A drawer's show front has a thin panel set back in a frame. The knob's M4 screw passes through the drawer box's front wall and this panel, and between them is a 6 mm hollow. Something has to fill it, so that the screw can be tightened and a 100 N pull on the knob goes into the box.

Measured from the knob's axis:
- Hollow: 128 mm to each side, 53 mm up and down, upper corners rounded to 35 mm.
- Panel: 6 mm plywood, flat at the back, with a 4.5 mm hole on the axis.
- Box wall: flat, with the same hole, and covers the hollow's middle.

It is never seen. Need: four per cabinet, 2,000 a year.

Without support, tightening the screw would bow the thin panel back toward the box. A square of 6 mm plywood fills the hollow's depth exactly and turns panel, pad and box wall into one solid stack under the screw.

It is 70 x 70 mm, which spreads the clamping well beyond the screw and stays 18 mm clear of the frame above and below, so its edges need no careful placing. Its hole does: an M4 screw in 4.5 mm holes lets pad and panel be at most 0.5 mm out of line, so a screw is put through both while the glue sets. Its flat face gives 4,900 mm² for glue to the panel, which keeps it there when the knob is taken off. A 4.5 mm hole lets the M4 screw pass freely. The pad is sawn from sheet and bored in a jig, and a plain square can go in any way round.

The part in FreeCAD (millimetres):

```python
"""Knob pad. It fills the recess behind a drawer's panel, so that the knob's screw clamps the front to the box."""

import FreeCAD as App
import Part
from FreeCAD import Vector

T = 18  # case plywood, rails and frames
THIN = 6  # back, panels and drawer bottoms
KNOB_HOLE = 4.5
PAD = 70

depth = T / 2 - THIN / 2
pad = Part.makeBox(PAD, depth, PAD, Vector(-PAD / 2, THIN / 2, -PAD / 2))
hole = Part.makeCylinder(KNOB_HOLE / 2, depth + 2, Vector(0, THIN / 2 - 1, 0), Vector(0, 1, 0))

result = pad.cut(hole)
Part.show(result)
```
